A 96-channel pipetting head has 96 steel sleeves on a 12 x 8 grid at 9 mm pitch. In the top of each lies an O-ring, in a bore of 5.7 mm that is open upwards. A 4 mm piston runs through it. Design what keeps the rings in.

Datum: the grid's centre and the plane of the sleeves' tops, in mm. Four hollow spacers end in this plane at ±59/±9, over M4 threads in the block below. Two 4 mm dowels stand at ±57/0. Four drive screws pass at ±61/±22; each is lowered in from above with a 13 mm bearing already on its end.

The piston carrier comes down flat and must land at a height of 5 mm, which ends its travel. Side walls stand at x = ±71.5, and moving claws begin at y = ±43. The rings' drag lifts with 230 N in all. 150 a year.

Carrier and sleeves leave exactly 5 mm between them, so this is a 5 mm plate, 140 x 78 mm, which keeps clear of walls and claws.

Each of the 96 holes is 4.3 mm. The piston passes without touching, and the plate still covers the ring's 5.7 mm bore by 0.7 mm all round. That only works if the grid is true to the sleeves, so two reamed holes fit the dowels. The four M4 screws merely clamp, and their heads are countersunk because the carrier lands on this face.

The holes for the drive screws are 13.5 mm, so the bearings can pass on their way in.

I mill it from 6061, with all holes in one set-up, and anodise it for the carrier's landings. Across a row of eight holes 43.6 mm of width remain. 230 N spread over the 118 mm between screws gives 3,390 / (43.6 x 5² / 6) = 19 MPa.

The part in CadQuery (millimetres):

```python
"""Seal plate. Its underside, on the sleeves' tops, is at z = 36: zero lies 36 mm below the brief's datum."""

import cadquery as cq

BOTH = (-1, 1)
CLEARANCE = {3: 3.4, 4: 4.5, 5: 5.5, 6: 6.6}
SLIP = 0.02
CHANNELS = (9, 9, 12, 8)  # ANSI/SLAS 4 grid
SEAL_Z = (36, 41)
PISTON_D = 4
PISTON_HOLE = PISTON_D + 0.3
PUMP_X = 61
PUMP_Y = 22
BEARING_D = 13
PUMP_SCREWS = [(sx * PUMP_X, sy * PUMP_Y) for sx in BOTH for sy in BOTH]
SEAL_D = 4
SEAL_SCREWS = [(i * 59, j * 9) for i in BOTH for j in BOTH]
SEAL_DOWELS = [(s * 57, 0) for s in BOTH]

plate = (
    cq.Workplane("XY", origin=(0, 0, SEAL_Z[0]))
    .box(140, 78, SEAL_Z[1] - SEAL_Z[0], centered=(True, True, False))
    .edges("|Z")
    .fillet(3)
    .faces(">Z")
    .workplane(origin=(0, 0, SEAL_Z[1]))
    .rarray(*CHANNELS)
    .hole(PISTON_HOLE)
    .pushPoints(PUMP_SCREWS)
    .hole(BEARING_D + 0.5)
    .pushPoints(SEAL_SCREWS)
    .cskHole(CLEARANCE[SEAL_D], 2 * 1.12 * SEAL_D, 90)
    .pushPoints(SEAL_DOWELS)
    .hole(SEAL_D + SLIP)
)

result = plate
```
